If an arc burns inside our switchgear tank, a 140 mm disc in the tank's floor bursts and hot gas fills the space under and behind the tank. Please design the part that closes the back and roof of this 800 mm wide block and lets that gas out to the rear. 150 a year, for damp indoor rooms.

x runs from the block's middle, y back from the cover faces, z up from the floor.

- The tank's floor is at z 450, the disc at y 790. The disc bursts at 0.1 MPa over the air outside.
- The tank's back is at y 910, with a rib out to y 946. Its roof is at z 1,490, and the space over it is open to the drives in front.
- Side walls offer M5 threads at y 958, x ±382, z 300 and 1,200. Their tops are at z 1,588.
- The front frame's head rail ends at y 198, top z 1,590.
- Four lifting ears, 64 mm long in y, stand up through the roof at x ±392 to ±398, y 405 and 840. The part is lowered over them.
- Two relay boxes need M5 threads at x -80 and 320, y 320, and an earth screw one at x -220, y 320.

One sheet does both jobs: it stands as the back and folds forward as the roof, so there is no joint along the top rear edge for gas to open. It is 2 mm galvanised steel, cut and folded once, and only the bars welded on its back, and the places where the welds burn its zinc, need paint in a damp room.

The gas leaves through 20 slots of 240 × 8 mm, in two groups of ten. Together they open 20 × 240 × 8 = 38,400 mm², 2.5 times the disc's 15,400 mm². They lie between z 116 and 340, below the tank's floor, so the gas reaches them without first rising behind the tank. How well this works must be tested.

The slots alone don't send all the gas to the rear. The gap behind the tank, 12 mm at the rib, would also let gas rise and pass over the tank to the drives and the front covers, where people stand. So a ledge is asked of the tank's designer: 3 mm stainless steel, 792 mm long and 45 mm deep, welded across the tank's back at z 480. The 3 mm that it leaves to this sheet, and the 2 mm to the side wall at each end, are packed with ceramic-fibre tape. Without that ledge the sheet doesn't protect the people in front.

Two screws a side, at z 300 and 1,200, would be too few. With vents 2.5 times the disc, about 0.015 MPa stays behind the sheet. Its lowest 300 mm would hang free below the first screws: 0.015 × 300² / 2 = 675 N mm per mm of width, or 1,010 MPa in 2 mm sheet, and this steel breaks at 500 MPa at most. The sides would gape. So each side has M5 screws at z 100, 204, 300, 400 and 500 besides the one at 1,200. Now only 100 mm hang free: 0.015 × 100² / 2 = 75 N mm, or 113 MPa. The threads at z 100, 204, 400 and 500 are asked of the side walls' designer.

Screws at the sides don't hold the middle. Between their two rows the sheet spans 764 mm: 0.015 × 764² / 8 = 1,094 N mm per mm of height, or 1,640 MPa. It would bulge away from the ledge and let the gas rise after all. So five mild steel bars, 40 × 5 mm and 740 mm long, are welded on edge across the outside of this sheet, level with the five lower screws, where they miss the slots. Bars, welds and the sheet's inner face behind the welds are coated with zinc paint. The bars stand out to y 1,000, so the block needs 40 mm more room behind it. The lowest bar carries the most, at worst 200 mm of sheet: 0.015 × 200 × 764² / 8 = 219,000 N mm, or 164 MPa, and mild steel yields at 235 MPa.

The roof ends at y 198, level with the head rail. Notches in its side edges, 68 mm long and 10 mm deep, clear the lifting ears by 2 mm.

Relay boxes and earth screw get M5 threads in collars extruded downward, because the sheet alone would hold 2.5 turns.

The part in build123d (millimetres):

```python
"""Short back sheet. Back of the relief channel, folded over as the roof"""

import math
from build123d import *

PANEL_W, NARROW_W = 420, 400
SHORT_W, LONG_W = 2 * NARROW_W, 3 * PANEL_W  # a block is the panels that share a tank
ROW_D = 960
SHEET = 2  # frame and covers; every sheet is bent at an inside radius of one thickness
CLEAR = {5: 5.5, 6: 6.6, 8: 9, 10: 11}
COLLAR_H = 1.8  # extruded round each M5 thread in sheet
FRAME_H = 1590
SILL_D = 198
EAR_Y = (405, 840)
EAR_W = 64
BACK_SCREW_IN, BACK_SCREW_Z = 18, (100, 204, 300, 400, 500, 1200)
BACK_BAR_L, BACK_BAR_D, BACK_BAR_T = 740, 40, 5  # mild steel, one level with each screw but the top one
BOX_BOLTS = [(-120, 60), (120, 320)]
EARTH_SCREW = (-20, 320)  # in the first box of each block
TANK_END_T = 6
TANK_IN = SHEET + TANK_END_T


def off(place, across, up):
    return place[0] + across, place[1] + up


def datums(w):
    """The panels' datums, from the middle of a block of that width."""
    return [-PANEL_W, 0, PANEL_W] if w == LONG_W else [s * (w - PANEL_W) / 2 for s in (-1, 1)]


CUT = Mode.SUBTRACT


def front(y):
    """Sketches on it are in (u, z); a negative amount extrudes backward."""
    return Plane.XZ.offset(-y)


def side(x):
    return Plane.YZ.offset(x)


def level(z):
    return Plane.XY.offset(z)


def discs(d, *places, mode=Mode.ADD):
    with Locations(*(places or [(0, 0)])):
        Circle(d / 2, mode=mode)


def pads(w, h, *places, r=0, mode=Mode.ADD):
    with Locations(*(places or [(0, 0)])):
        RectangleRounded(w, h, r, mode=mode) if r else Rectangle(w, h, mode=mode)


def band(points, t, radius, aside=0):
    """A face of width t along a line whose corners have that radius, or aside from it."""
    line, faces = [Vector(*p) for p in points], []
    ways = [(b - a).normalized() for a, b in zip(line, line[1:])]
    lefts = [Vector(-w.Y, w.X) for w in ways]
    for shift in (aside + t / 2, aside - t / 2):
        start = here = line[0] + lefts[0] * shift
        edges = []
        for k, corner in enumerate(line[1:-1]):
            hand = math.copysign(1, ways[k].cross(ways[k + 1]).Z)
            setback = radius * math.tan(math.radians(ways[k].get_angle(ways[k + 1])) / 2)
            centre = corner - ways[k] * setback + lefts[k] * (hand * radius)
            arc = [centre + n.normalized() * (shift - hand * radius) for n in (lefts[k], lefts[k] + lefts[k + 1], lefts[k + 1])]
            edges += [Edge.make_line(here, arc[0]), Edge.make_three_point_arc(*arc)]
            here = arc[2]
        end = line[-1] + lefts[-1] * shift
        faces.append((start, end, edges + [Edge.make_line(here, end)]))
    (a0, a1, left), (b0, b1, right) = faces
    return Face(Wire([*left, Edge.make_line(a1, b1), *right, Edge.make_line(b0, a0)]))


def folded(points, t, r=None):
    """The section of a sheet of thickness t, bent along this centre line at the inside radius r."""
    add(band(points, t, (r or t) + t / 2))


def collars(way, *mouths):
    """Tapped M5, extruded that way through the sheet."""
    for mouth in mouths:
        for d, mode in ((5 + SHEET, Mode.ADD), (5, CUT)):
            add(Solid.make_cylinder(d / 2, SHEET + COLLAR_H, Plane(mouth, z_dir=way)), mode=mode)


def back_screws(w):
    return [(s * (w / 2 - BACK_SCREW_IN), z) for s in (-1, 1) for z in BACK_SCREW_Z]


w = SHORT_W

mids = [s * NARROW_W / 2 for s in (-1, 1)]  # the panels' middles
with BuildPart() as back:
    with BuildSketch(side(0)):
        folded([(ROW_D - 1, 0), (ROW_D - 1, FRAME_H - 1), (SILL_D, FRAME_H - 1)], SHEET)
    extrude(amount=w / 2, both=True)
    with BuildSketch(front(ROW_D)):
        pads(240, 8, *[(u, 120 + 24 * k) for u in datums(w) for k in range(10)], r=3)  # arc vents
        discs(CLEAR[5], *back_screws(w))
    extrude(amount=SHEET, mode=CUT)
    with BuildSketch(front(ROW_D)):
        pads(BACK_BAR_L, BACK_BAR_T, *[(0, z) for z in BACK_SCREW_Z[:-1]])  # welded on edge, between the vents; zinc paint
    extrude(amount=-BACK_BAR_D)
    with BuildSketch(level(FRAME_H)):  # for the lifting ears
        pads(2 * TANK_IN + 4, EAR_W + 4, *[(s * w / 2, y) for s in (-1, 1) for y in EAR_Y])
    extrude(amount=-SHEET, mode=CUT)
    collars((0, 0, -1), *[(*off(BOX_BOLTS[1], x, 0), FRAME_H) for x in mids], (*off(EARTH_SCREW, mids[0], 0), FRAME_H))

result = back.part
```
